Please design the deck of a catapult carriage. It ties these together, measured aft from the front roller axis and sideways from the centreline:

- side rollers, M8: 0 and 269, ±50.4
- pull block, 96 wide, M8: 21.4, ±39
- two wheel blocks, M4: 44 and 54, ±46
- slippers, M4: 71, 91, 219 and 239, ±45
- cross bars, M8: 162 and 293.4, ±25
- tail block, bolted to the rear cross bar: its front face is at 303.4

The rope pulls the pull block with 1,850 N. At the end of the stroke, buffers on that block, their axes 13 above the deck's top, stop the carriage with 16 kN. At that moment a fixed post, 56 wide, stands through the deck's level, its rear face 13 ahead of the front roller axis. Every gram here has to be stopped again after each shot. Outdoors, 200 a year.

Everything that bolts to the deck does so at one level, so a flat plate is enough: 5 mm 6061-T6, laser cut with every hole, 332 × 120 mm.

The post decides the nose. A notch 62 wide and 24 deep lets it in, with 3 mm at each side and 8.4 mm left at the end of the stroke. The front rollers are bolted at the root of the two prongs beside it.

The stopping force enters at the pull block and, through two bars on top of the deck, at the front cross bar. If the two M8 screws of either took all 16 kN, each hole would bear 8,000 / (8 × 5) = 200 MPa, which this alloy stands for a short blow.

Two windows, 48 mm wide, save weight along the middle, where nothing is fixed. Beside the front one, where the sides draw in to 108 mm, 108 - 48 - 9 = 51 mm of plate remains at the screws. Even the full 16 kN gives only 63 MPa of direct stress there.

Bending is another matter, and the plate alone would be too weak for it. The buffers push 13 + 2.5 = 15.5 mm above its middle, which would give 16,000 × 15.5 / (51 × 5² / 6) = 1,170 MPa beside the window, and 550 MPa even across the full 108 mm ahead of it; the alloy yields at about 275. So two 6061-T6 bars, 8 wide, 20 high and 120.6 long, lie on top of the deck, centred at ±37 and butted tight between pull block and front cross bar, which is pushed up against them before its screws are tightened. They take the push straight to that bar with 8,000 / (8 × 20) = 50 MPa, plus 8,000 × 3 / (8 × 20² / 6) = 45 MPa because it runs 3 mm above their middle, and weigh 104 g. Each is held from below by two M4 screws, 110 and 140 aft of the front roller axis, through 4.5 mm holes in the deck. The bars are pieces of their own, asked of the carriage's designer with M4 threads to match; the model below is the plate with their holes. The bending that then remains in the deck must be tested.

The model, in build123d:

```python
"""Carriage plate. The notch in its nose passes the fixed post as the buffers close.
y runs aft, with the front roller axis at y = 177; the underside is at z = 0."""

from build123d import *

BARREL = 56
TRACK_W = 76
RAIL_FRONT = 104
PLUNGER_L = 64
BUFFER_NECK_L = 36
ANVIL_T = 4.4  # the head of an M8 button screw
PULL_BLOCK, PULL_SCREW_X = (96, 20, 26), 39
CARRIAGE_NOSE, HEAD_NOTCH_W, HEAD_NOTCH_Y = 40, BARREL + 6, RAIL_FRONT + ANVIL_T + PLUNGER_L
PULL_Y = HEAD_NOTCH_Y + BUFFER_NECK_L - PULL_BLOCK[1]
CARRIAGE_Y = PULL_Y - CARRIAGE_NOSE
CARRIAGE_L = 332
CARRIAGE_W = 120
DECK_T = 5
ROLLER = (8, 24, 15)
ROLLER_X, ROLLERS_Y, SLIPPER_X, SLIPPERS_Y, WHEEL_BLOCK_Y = (TRACK_W + ROLLER[1]) / 2 + 0.4, (177, 446), 45, (258, 406), 226  # 0.4 of play to each extruded edge
WHEEL_BLOCK_X = (40, 52)
CROSS_BAR = 20
CROSS_SCREW_X = 25
CROSS_BARS_Y = (339, CARRIAGE_Y + CARRIAGE_L - CROSS_BAR / 2)
PUSH_BAR_X, PUSH_BAR_SCREWS_Y = 37, (287, 317)  # two bars on top take the buffers' push to the front cross bar


def corners(width, height):
    return [(i * width / 2, j * height / 2) for i in (1, -1) for j in (1, -1)]


def mirrored(half):
    """A symmetric outline from its right half."""
    return [*half, *[(-x, y) for x, y in reversed(half) if x]]


def outline(points, radius=0, mode=Mode.ADD):
    """Adds a polygon, with rounded corners if a radius is given, to the open sketch."""
    turn = sum(a[0] * b[1] - a[1] * b[0] for a, b in zip(points, [*points[1:], points[0]]))
    face = Face(Wire.make_polygon(points if turn > 0 else points[::-1]))
    add(face.fillet_2d(radius, face.vertices()) if radius else face, mode=mode)


def circles(spots, d, mode=Mode.SUBTRACT):
    with Locations(*spots):
        Circle(d / 2, mode=mode)


ROLLERS = [(x, y) for y in ROLLERS_Y for x in (ROLLER_X, -ROLLER_X)]
SLIPPER_SCREWS = (10, -10)
WHEEL_BLOCK_SCREWS = corners(sum(WHEEL_BLOCK_X), 10)

front, back, half = CARRIAGE_Y, CARRIAGE_Y + CARRIAGE_L, CARRIAGE_W / 2
with BuildPart() as piece:
    with BuildSketch():
        outline(mirrored([(HEAD_NOTCH_W / 2, HEAD_NOTCH_Y), (HEAD_NOTCH_W / 2, front), (PULL_BLOCK[0] / 2, front), (half, front + 18), (half, front + 40), (54, front + 56),
                          (54, back - 76), (half, back - 60), (half, back)]), 6)
        for y in ((PULL_Y + 30, CROSS_BARS_Y[0] - 20), (CROSS_BARS_Y[0] + 20, back - 30)):
            outline(mirrored([(24, y[0]), (24, y[1])]), 10, Mode.SUBTRACT)
        circles(ROLLERS, 8.2)
        circles([(x, y + k) for x in (SLIPPER_X, -SLIPPER_X) for y in SLIPPERS_Y for k in SLIPPER_SCREWS], 4.5)
        circles([(x, y) for x in (CROSS_SCREW_X, -CROSS_SCREW_X) for y in CROSS_BARS_Y], 8.4)
        circles([(x, PULL_Y + PULL_BLOCK[1] / 2) for x in (PULL_SCREW_X, -PULL_SCREW_X)], 8.2)
        circles([(x, WHEEL_BLOCK_Y + y) for x, y in WHEEL_BLOCK_SCREWS], 4.5)
        circles([(x, y) for x in (PUSH_BAR_X, -PUSH_BAR_X) for y in PUSH_BAR_SCREWS_Y], 4.5)
    extrude(amount=DECK_T)

result = piece.part
```
